- Carries both windings of a 480 W transformer and locates them on a ferrite core.
- Core: two halves close over it from the ends. Their round centre legs are 14.6 in diameter; the space around them is 33.3 in diameter and 33 long.
- Primary: 24 turns of triple-insulated litz, 1.7 across. This insulation is the safety barrier to the core and the secondary.
- Secondary: 3 turns of two litz wires in hand, each 3.1 across.
- The circuit uses the transformer's leakage inductance, so the two windings should couple loosely.
- The wire is wound tight, then varnished.
- Flame class V-0, warm indoor air.
- 30,000 a year.

Loose coupling decides the shape: the windings sit side by side, not one over the other, so the spool has two rooms and a divider.

- **Tube:** bore 15.4, which gives the 14.6 leg 0.4 all round, and 17.8 outside. The wall is 1.2.
- **Rooms:** each 13.7 long. Eight primary wires just fit side by side, since 8 × 1.7 = 13.6, but 24 turns don't fit in three layers: the start has to climb out past the upper layers, and the cheek has no slot for it. The last few turns go into a fourth layer, which reaches 17.8 + 8 × 1.7 = 31.4 across, still under the cheeks' 32.1. The secondary takes two layers and reaches 30.2.
- **Cheeks:** 32.1 across and 1.2 thick at the root. They stand above both windings and clear the core by 0.6. The total length of 31.8 leaves 0.6 at each end.
- **Divider:** 2 thick at the root.

I mould it in glass-filled PBT V0, stiff enough for tight winding. The tool halves part along the axis, and a slide from each end forms the bore, which opens to 15.7 at the ends for draft. Cheeks and divider thin by 0.2 a face toward the rim so that they release.

CAD program (build123d, mm):

```python
"""Bobbin."""

from build123d import *

BOBBIN_BORE, BOBBIN_D, BOBBIN_L, CHEEK_D, CHEEK_T, DIVIDER_T = 15.4, 17.8, 31.8, 32.1, 1.2, 2


def outline(corners):
    """A face from corners (u, v), or (u, v, radius) where they are rounded."""
    with BuildSketch() as sketch:
        Polygon(*[c[:2] for c in corners], align=None)
        for u, v, r in (c for c in corners if len(c) == 3):
            fillet(sketch.vertices().sort_by_distance((u, v))[0], r)
    return sketch.sketch


tube, rim, end = BOBBIN_D / 2, CHEEK_D / 2, BOBBIN_L / 2
with BuildPart() as bobbin:
    with BuildSketch(Plane.XZ):
        add(outline([(BOBBIN_BORE / 2, 0), (rim, 0), (rim, DIVIDER_T / 2 - 0.2), (tube, DIVIDER_T / 2), (tube, end - CHEEK_T),
                     (rim, end - CHEEK_T + 0.2), (rim, end), (BOBBIN_BORE / 2 + 0.15, end)]))
    revolve(axis=Axis.Z)
    mirror(about=Plane.XY)

result = bobbin.part
```
